- Seals the seam between the two housing halves of a small drive against oil mist and paper dust, IP54.
- Datum: centre of the seam, in mm.
- The gap when closed is 1.2, set by collars 5 in diameter round four screws at (±29.5, ±19.3).
- Lower half: a cross-shaped rim, arms reaching ±34.3 and ±24.3 wide, notched round four mounting bolts at (±29.5, ±29.5). Its opening reaches ±32.1 both ways, ±14.9 wide along x and ±22.1 along y.
- Upper half: arms reaching ±34.5 and ±23.2 wide. Its opening reaches y ±32.3 and x ±20.4, with a tunnel on one side out to x -30.1. Two lips on it, 1.9 high, outer faces at x ±31.6 and ends at y ±14.4, must carry the gasket during fitting.
- The middle stays open for a motor, a potentiometer and four pillars that stand through it; the motor reaches y 30.5.
- Static joint, opened only for repair.
- Quantity: 4,000 a year.

Oil mist points to NBR. The seam is flat, so a gasket cut from sheet on a steel-rule die does the job without a rubber mould.

Sheet of 1.5 mm in a 1.2 mm gap is squeezed by a fifth. The collars fix that, whatever the screw torque.

The outline follows the notched lower half, 67.6 mm across, and stands out 0.6 mm past the flanks of the upper half's narrower arms. The opening follows the lips, so the gasket hangs on them while the halves are brought together. Along the outer sides the strip is 2.2 mm wide. Only what lies on both halves is squeezed: 1.7 mm at the ends in x, 1.5 mm at the ends in y and 1.1 mm along the flanks of the y arms. That band is narrow, but unbroken. Each screw gets a 5.3 mm hole, 0.3 mm over its collar, with at least 1.6 mm of rubber all round, of which at least 1.2 mm is squeezed, so that no screw hole opens a path past the seal.

The model, in CadQuery:

```python
"""Gasket, lying flat, with Z = 0 on its underside and not at the middle of the seam."""

import cadquery as cq

FLANGE = 70
BOLT_SQUARE = 59
BLEND_R = 0.8
BODY = FLANGE
NOTCH = 25
BODY_EDGE_R = 1.8
WALL_INSET = 3.2
SCREW_X, SCREW_Y, SCREW_BOSS_R = 29.5, 19.3, 4.7
SPIGOT_PLAY = 0.2
GASKET_T, GASKET_INSET, GASKET_HOLE_D = 1.5, 1.2, 5.3  # free thickness, squeezed by a fifth in the seam
CROSS_R = 7


def four(x, y):
    return [(x, y), (-x, y), (-x, -y), (x, -y)]


CASE_SCREWS = four(SCREW_X, SCREW_Y)
SPIGOT_INSET = WALL_INSET + SPIGOT_PLAY


def notched_corners(side, notch, edge_r):
    """A square, notched round the four mounting bolts, as corners (x, y, radius)."""
    corners = [(side, notch, edge_r), (notch, notch, BOLT_SQUARE / 2 - notch), (notch, side, edge_r)]
    for _ in range(3):
        corners += [(-y, x, r) for x, y, r in corners[-3:]]
    return corners


def case_corners(inset, edge_r):
    return notched_corners(BODY / 2 - inset, NOTCH - inset, edge_r)


def cross_corners(inset, edge_r):
    """The cross-shaped opening between the four screws, as corners (x, y, radius)."""
    side, arm_x, arm_y = BODY / 2 - inset, NOTCH - inset, SCREW_Y - SCREW_BOSS_R + WALL_INSET - inset
    quarter = [(side, arm_y, edge_r), (arm_x, arm_y, CROSS_R), (arm_x, side, edge_r)]
    half = quarter + [(-x, y, r) for x, y, r in reversed(quarter)]
    return half + [(-x, -y, r) for x, y, r in half]


def rounded_polygon(corners):
    points = [(x, y) for x, y, _ in corners]
    outline = cq.Sketch().polygon(points + points[:1])
    for x, y, radius in corners:
        outline = outline.reset().vertices(cq.selectors.NearestToPointSelector((x, y, 0))).fillet(radius)
    return outline.reset()


def case_outline(inset, edge_r):
    return rounded_polygon(case_corners(inset, edge_r))


opening = cq.Workplane("XY").placeSketch(rounded_polygon(cross_corners(SPIGOT_INSET, BLEND_R))).extrude(GASKET_T)

result = (
    cq.Workplane("XY")
    .placeSketch(case_outline(GASKET_INSET, BODY_EDGE_R))
    .extrude(GASKET_T)
    .cut(opening)
    .pushPoints(CASE_SCREWS)
    .circle(GASKET_HOLE_D / 2)
    .cutBlind(GASKET_T)
)
```
